Each baking pan has two heated plates, and behind each we need a screen that keeps the heater's radiation off the plastic housing: 200,000 a year, one design for both.

Datum: pan axis and the plate's back; angles anticlockwise from the rear, seen from behind the plate.

- Three M4-tapped posts, 16 high, radius 100, at 80°, 180° and 280°.
- Heater loops to radius 143; tabs at (140, ±14) with leads rising both rearward and forward.
- Earth screw at (114, 0), top at 16.7.
- Thermostat at radius 114, 255°: 16 mm cap, 15.5 high, tabs 15 mm to each side. A fuse with leads lies beside it at radius 93.
- A central rib, 85 × 4 mm at the posts' height and square to the front-rear line, may stand through.
- Housing posts begin at radius 152.

The plate runs at 190 °C and grows more than steel.

Bright galvanised steel reflects heat, and 0.4 mm is enough for a flat screen that carries nothing. A disc of 150 mm radius covers the outer heater loop and just clears the housing's posts.

The openings follow what stands up behind the plate. A notch 48 mm wide, cut in from the rear edge to x 104, frees the heater's tabs and the earth screw. A window of 40 × 64 mm opens over the thermostat and the fuse's leads. A slot 7 mm wide and 91 mm long passes the central rib.

The three screw holes are 4.5 mm. At radius 100 the aluminium outgrows the steel by 100 × 11×10⁻⁶ × 170 K = 0.19 mm once both are at 190 °C, and the holes allow 0.25. But the screen lags behind the plate as the pan heats up: with the steel still cold, the posts move out by up to 100 × 23×10⁻⁶ × 170 K = 0.39 mm, 0.14 more than the holes as drawn allow. They must be opened to 5 mm before the tool is made; that allows 0.5, and the M4 screws' 8 mm heads still cover them.

With no bends, the part is stamped from coil in two stations: the openings are pierced first, then the disc is blanked. Corners in the openings are rounded by 6 mm.

CAD program (CadQuery, mm):

```python
"""Heat shield. x points to the rear; z = 0 is the face that lies on the posts, 16 above the plate's back, and z points away from the plate."""

from math import cos, radians, sin
import cadquery as cq

GATE_L = 84
SHIELD_R = 150
SHIELD_T = 0.4
SHIELD_NOTCH = (104, 48, 6)
SHIELD_HOLE = 4.5
SHIELD_WINDOW, SHIELD_SLOT = (107, 40, 64, 6), 7  # a window over thermostat and fuse, and a slot for the centre rib
SHIELD_POSTS = [(100 * cos(radians(a)), 100 * sin(radians(a))) for a in (80, 180, 280)]
SENSE = -105


def shield_openings():
    """The notch at the heater's ends and the window over thermostat and fuse"""
    (x, width, r), (middle, a, b, corner) = SHIELD_NOTCH, SHIELD_WINDOW
    notch = (
        cq.Workplane("XY")
        .box(SHIELD_R + 1 - x, width, SHIELD_T, centered=(False, True, False))
        .edges("|Z and <X")
        .fillet(r)
        .translate((x, 0, 0))
    )
    window = (
        cq.Workplane("XY")
        .box(a, b, SHIELD_T, centered=(True, True, False))
        .edges("|Z")
        .fillet(corner)
        .translate((middle, 0, 0))
        .rotate((0, 0, 0), (0, 0, 1), SENSE)
    )
    return notch, window


shield = (
    cq.Workplane("XY")
    .circle(SHIELD_R)
    .slot2D(GATE_L + SHIELD_SLOT, SHIELD_SLOT, 90)
    .pushPoints(SHIELD_POSTS)
    .circle(SHIELD_HOLE / 2)
    .extrude(SHIELD_T)
)
for opening in shield_openings():
    shield = shield.cut(opening)

result = shield
```
